The lowest points of a cargo robot are four motor pods with floors of 4 mm aluminium sheet. Each needs protection from stones, and a place for a drain plug.

- Datum: the hull side's outer face, and the middle of the pod floor's length.
- The floor's flat underside is about 162 mm long and reaches about 115 mm inward. The hull side's 6 mm lower edge lies flush with it.
- Drain hole in the floor: 12 mm, 43 mm inward, at mid-length.
- Drain plug: taper, M10 x 1, 8 mm long, with a sunk key socket. It must not stick out below, and water must run out fully.
- Load: half the laden robot, 2,480 N, on one stone.
- Ground clearance is short: 172 mm at the floor, and 150 mm must remain.
- 400 a year.

A wear plate and a thread are wanted in the same spot, so one piece does both. It is laser-cut from 6 mm 5052-H32, tapped, and welded under the pod.

Six millimetres gives the plug six turns of its 1 mm pitch, where the floor alone would give four. It also brings the metal under a stone to 10 mm, and leaves 166 mm of ground clearance. The thread is cut from below with a 1:16 taper tap, just deep enough for the tightened plug to come flush; in a parallel thread the plug can bind while it still sticks out.

Set flush below, the 8 mm plug reaches 2 mm into the floor's 4 mm. Its top therefore lies under the floor's upper face, and no puddle stays behind when it is taken out.

The plate is 76 x 140 mm. Flush with the hull's outer face, it covers the exposed lower edge of the side. It stops short of the floor's fold and ends, which leaves flat metal for the weld along the other three edges. Those three alone would not keep water out: the floor's drain hole opens onto the joint between floor and plate, and water would pass the plug there and through the outer edge. The weld therefore runs all round, with a butt seam to the hull side along the flush outer edge. That seam's bead is left undressed, since grinding it flat could open the joint again. The corners have an 8 mm radius. The model below leaves out the weld metal, and shows the thread as a plain hole of its nominal 10 mm; the laser cuts it smaller, for the tap.

The model, in build123d:

```python
"""Skid plate. The origin is the plate's middle, 38 mm inward of the hull side's outer face; x points outward, and z = 0 is the underside.
HULL_X (the side's outer face) and DRAIN_X are measured from the robot's middle.
Welded all round, with a butt seam to the hull side along the edge at +x."""

from build123d import *

THICK = 6  # of the plate
HULL_X = 305
SKID_W, SKID_L, DRAIN_X = 76, 140, 262


def plate(length, width, thick, corner, *hole_sets):
    """A flat plate with round corners; each set of holes is (diameter, places)."""
    with BuildPart() as part:
        with BuildSketch():
            RectangleRounded(length, width, corner) if corner else Rectangle(length, width)
            for diameter, places in hole_sets:
                with Locations(*places):
                    Circle(diameter / 2, mode=Mode.SUBTRACT)
        extrude(amount=thick)
    return part.part


result = plate(SKID_W, SKID_L, THICK, 8, (10, [(DRAIN_X - HULL_X + SKID_W / 2, 0)]))  # drain M10 x 1, taper 1:16, tapped from below
```
